- Gives a pool robot lift high in its hull, so that it settles upright: at least 1.4 N under water from each piece.
- Seat: a flat plastic floor with a centre post, 5.8 mm across at its tip and 6.7 mm at its foot, 44 mm high, with a screw hole in its end.
- Two pegs, 3.2 mm across and 10 mm high, stand 22 mm to either side of the post.
- A washer, 9 mm across, is screwed onto the post's end.
- Free room: 78 × 56 mm at the seat, longer side along the pegs, and 46 mm high. In two of the robot's four places the battery cuts into it along one long side: from 33.8 mm above the seat upward, only 24 mm are free between the post's axis and the battery.
- 0.4 bar of water pressure, pool chemicals, up to 35 °C.
- 120,000 a year.

Lift comes from volume, so the block nearly fills its room: 76 × 54 × 44 mm. After taper, steps and holes about 163 cm³ remain. At 50 kg/m³ that weighs 8 g and lifts (0.163 − 0.008) × 9.81 = 1.5 N.

With plain sides the block would not fit beside the battery: 33.8 mm above the seat it would still reach 25.8 mm from the post's axis, 1.8 mm into the battery. So both long sides are set back by 3 mm over their top 12 mm, which leaves a gap of 1.2 mm whichever way round the block is fitted. The two steps take about 5 cm³, and the lift is still enough.

The foam has closed cells, since open ones would fill with water. It is blown in a shut mould to its final shape. Sides and steps lean 2° so that it comes out, and the upper edges at both ends are rounded.

The height equals the post's, so the washer seats on the post and holds the foam without crushing it. The centre hole is 6.2 mm at the top and leaves the washer 1.4 mm of foam to bear on all round. Two further holes take the pegs, which stop the block from turning. They run right through and widen toward the seat. Loss of volume under long pressure still has to be tested.

The model, in CadQuery:

```python
"""Float."""

import math
import cadquery as cq

DRAFT = 0.6
LEAN = math.tan(math.radians(DRAFT))
BOSS_S = 3.0
FLOAT, FLOAT_PEGS = (76, 54, 44), (-22, 22)
FLOAT_STEP = [(22.4, 45), (22.85, 32), (30, 32), (30, 45)]  # what each long side leaves free for the battery: y, z


def turned(*points):
    """A profile of (radius, z), revolved about z."""
    return cq.Workplane("XZ").polyline(points).close().revolve(360, (0, 0), (0, 1))


def peg(r, tip, root):
    """A round boss of radius r at its tip, with draft toward its root."""
    return turned((0, tip), (r, tip), (r + abs(root - tip) * LEAN, root), (0, root))


plan = cq.Sketch().rect(FLOAT[0], FLOAT[1]).vertices().fillet(6)
block = (
    cq.Workplane("XY")
    .placeSketch(plan)
    .extrude(FLOAT[2], taper=2)
    .faces(">Z")
    .edges()
    .fillet(3)
)

# a step on both sides, so that the block fits either way round
step = cq.Workplane("YZ").polyline(FLOAT_STEP).close().extrude(40, both=True)
block = block.cut(step).cut(step.mirror("XZ"))

for x in FLOAT_PEGS:
    block = block.cut(peg(1.8, FLOAT[2], 0).translate((x, 0, 0)))
block = block.cut(peg(BOSS_S + 0.1, FLOAT[2], 0))

result = block
```
